Under the two motors of a picking robot, the plastic rear cover is open so that it can slide over their plugs; one piece must close those openings and let out 110 m³/h of cooling air. Take the midpoint between the motor axes, 185 mm apart, and the rear face of the box's bottom wall as datum. The wall has M5 threads at ±125 and 6 mm pins at ±165, all 89 below the axes, and other fittings within ±71 that must stay free. The cover begins 5 mm behind the wall and is 358 wide there, with a 3 mm skin and its underside 128 below the axes. Under each motor it has a 108 mm wide slot that runs back to 118, where a round-bottomed hood, 74 wide and reaching 189 below the axes, opens forward. Flour dust, no wash-down; 100 a year.

One folded sheet can do all of this without a tool of its own, so I cut 3 mm 5052-H32 by laser and bend it with a 3 mm inner radius. This alloy takes such bends well.

An upright web, 348 mm wide, screws to the wall and leaves 2 mm between its back and the cover. A notch 152 mm wide keeps the wall's fittings free, and 6.6 mm holes let the two pins through.

From the web a tongue runs back under each motor. It is 104 mm wide and ends at 110; only the lid's bend, 74 mm wide, reaches 116. That leaves 2 mm of air to the slot at the sides and behind the bend, and the cover slides past. On each side of the bend a gap of 8 mm stays open over 15 mm, little wider than a vent. At its end a lid folds down, 74 mm wide with a round foot, and closes the hood.

Each tongue has nine slots, 7 × 76 mm. The eighteen together open about 94 cm², so the air leaves at some 3.3 m/s. The cut edges are broken by 0.3 mm, which helps paint to hold and spares fingers.

The part in CadQuery (millimetres):

```python
"""Belly plate. A web under the box, with a vented tongue for each slot of the cover and a lid for each hood.

y runs back, and y = 0 lies 98 in front of the wall's rear face; z = 0 is the height of the motor axes.
"""

import math
import cadquery as cq

SHOULDER_X = 92.5
SIDES = (-1, 1)                               # left, right
BOX_HALF = 187
BOX_BOTTOM = -101
WALL_T = 24
WALL_BACK = 98
BOTTOM_Z = BOX_BOTTOM + WALL_T / 2
REST_LOW_X = 165
REST_HIGH_Z = 76
BELLY_T, BELLY_R, BELLY_Z, BELLY_GAP = 3, 3, -126, 2            # sheet that closes the cover from below
BELLY_EDGE = 0.3                              # its cut edges are broken on both faces
BELLY_TOP, BELLY_NOTCH, BELLY_SCREW_X = -80, (76, -102), 125
VENT_COUNT, VENT_PITCH, VENT_W, VENT_Y = 9, 11, 7, (118, 194)  # slots under the front of each motor
COVER_FRONT = WALL_BACK + BELLY_T + BELLY_GAP
COVER_BACK = 460
COVER_WALL = 3
COVER_R = 40
COVER_MOUTH = (179, 105, -128)
KEEL_MOUTH = (42, -205)
KEEL_END = (26, -153)
KEEL_FROM = 216
KEEL_SLOT = 108                               # lets the cover slide over the motors' plugs
CLEARANCE = {3: 3.4, 4: 4.5, 5: 5.5, 6: 6.6, 8: 9}
REST_PINS = [(0, REST_HIGH_Z), *[(s * REST_LOW_X, BOTTOM_Z) for s in SIDES]]
COVER_L = COVER_BACK - COVER_FRONT


def tapering(mouth, end, heights):
    """Sections of the cover's taper: how far each lies behind the cover's mouth, and its sizes."""
    return [(z, [a + (b - a) * z / COVER_L for a, b in zip(mouth, end)]) for z in heights]


BELLY_BEND = BELLY_R + BELLY_T
TONGUE_W, TONGUE_END = KEEL_SLOT - 2 * BELLY_GAP, KEEL_FROM - BELLY_GAP
VENT_X = [s * SHOULDER_X + (k - (VENT_COUNT - 1) / 2) * VENT_PITCH for s in SIDES for k in range(VENT_COUNT)]
LID_HALF, LID_BOTTOM = (round(size) for size in tapering(KEEL_MOUTH, KEEL_END, [KEEL_FROM - COVER_FRONT])[0][1])

front, lid_top = WALL_BACK + BELLY_T, BELLY_Z - BELLY_R


def belly_web():
    """The upright part, in x and z: it fills the cover's mouth below the box."""
    inset, low = COVER_WALL + BELLY_GAP, BELLY_Z + BELLY_BEND
    plane = cq.Workplane("XZ", origin=(0, front, 0))
    band = plane.center(0, (BELLY_TOP + low) / 2).rect(2 * BOX_HALF, BELLY_TOP - low).extrude(BELLY_T)
    notch = (
        cq.Workplane("XZ", origin=(0, front, 0))
        .rect(2 * BELLY_NOTCH[0], -2 * BELLY_NOTCH[1])
        .extrude(BELLY_T)
        .edges("|Y")
        .fillet(5)
    )
    return (
        cq.Workplane("XZ", origin=(0, front, 0))
        .rect(2 * (COVER_MOUTH[0] - inset), -2 * (COVER_MOUTH[2] + inset))
        .extrude(BELLY_T)
        .edges("|Y")
        .fillet(COVER_R - inset)
        .intersect(band)
        .cut(notch)
        .pushPoints([(s * BELLY_SCREW_X, BOTTOM_Z) for s in SIDES])
        .circle(CLEARANCE[5] / 2)
        .cutBlind(BELLY_T)
        .pushPoints(REST_PINS[1:])
        .circle(CLEARANCE[6] / 2)
        .cutBlind(BELLY_T)
    )


def is_cut_edge(edge):
    """Whether an edge runs along a cut, on either face of the sheet."""
    if math.isclose(edge.Length(), BELLY_T, abs_tol=1e-6):
        return False
    # the edges in line with the bends are brushed like the rest, but drawn square
    along_x = edge.geomType() == "LINE" and abs(edge.tangentAt(0).x) > 0.999
    return not along_x or edge.Center().z > BELLY_Z + BELLY_BEND + BELLY_T


plate = belly_web()
outer, inner = BELLY_BEND * math.sqrt(0.5), BELLY_R * math.sqrt(0.5)
for side in SIDES:
    y, z = WALL_BACK + BELLY_BEND, BELLY_Z + BELLY_BEND
    tongue = (
        cq.Workplane("YZ", origin=(side * SHOULDER_X - TONGUE_W / 2, 0, 0))
        .moveTo(WALL_BACK, z)
        .threePointArc((y - outer, z - outer), (y, BELLY_Z))
        .lineTo(TONGUE_END - BELLY_BEND, BELLY_Z)
        .lineTo(TONGUE_END - BELLY_BEND, BELLY_Z + BELLY_T)
        .lineTo(y, BELLY_Z + BELLY_T)
        .threePointArc((y - inner, z - inner), (front, z))
        .close()
        .extrude(TONGUE_W)
    )
    y = TONGUE_END - BELLY_BEND
    lid_bend = (
        cq.Workplane("YZ", origin=(side * SHOULDER_X - LID_HALF, 0, 0))
        .moveTo(y, lid_top + BELLY_BEND)
        .threePointArc((y + outer, lid_top + outer), (TONGUE_END, lid_top))
        .lineTo(TONGUE_END - BELLY_T, lid_top)
        .threePointArc((y + inner, lid_top + inner), (y, lid_top + BELLY_R))
        .close()
        .extrude(2 * LID_HALF)
    )
    lid = (
        cq.Workplane("XZ", origin=(side * SHOULDER_X, TONGUE_END, 0))
        .moveTo(-LID_HALF, lid_top)
        .lineTo(-LID_HALF, LID_BOTTOM + LID_HALF)
        .threePointArc((0, LID_BOTTOM), (LID_HALF, LID_BOTTOM + LID_HALF))
        .lineTo(LID_HALF, lid_top)
        .close()
        .extrude(BELLY_T)
    )
    plate = plate.union(tongue).union(lid_bend).union(lid)

vents = (
    cq.Workplane("XY", origin=(0, sum(VENT_Y) / 2, BELLY_Z))
    .pushPoints([(x, 0) for x in VENT_X])
    .slot2D(VENT_Y[1] - VENT_Y[0], VENT_W, 90)
    .extrude(BELLY_T)
)
plate = plate.cut(vents)
plate = plate.edges().filter(is_cut_edge).chamfer(BELLY_EDGE)

result = plate
```
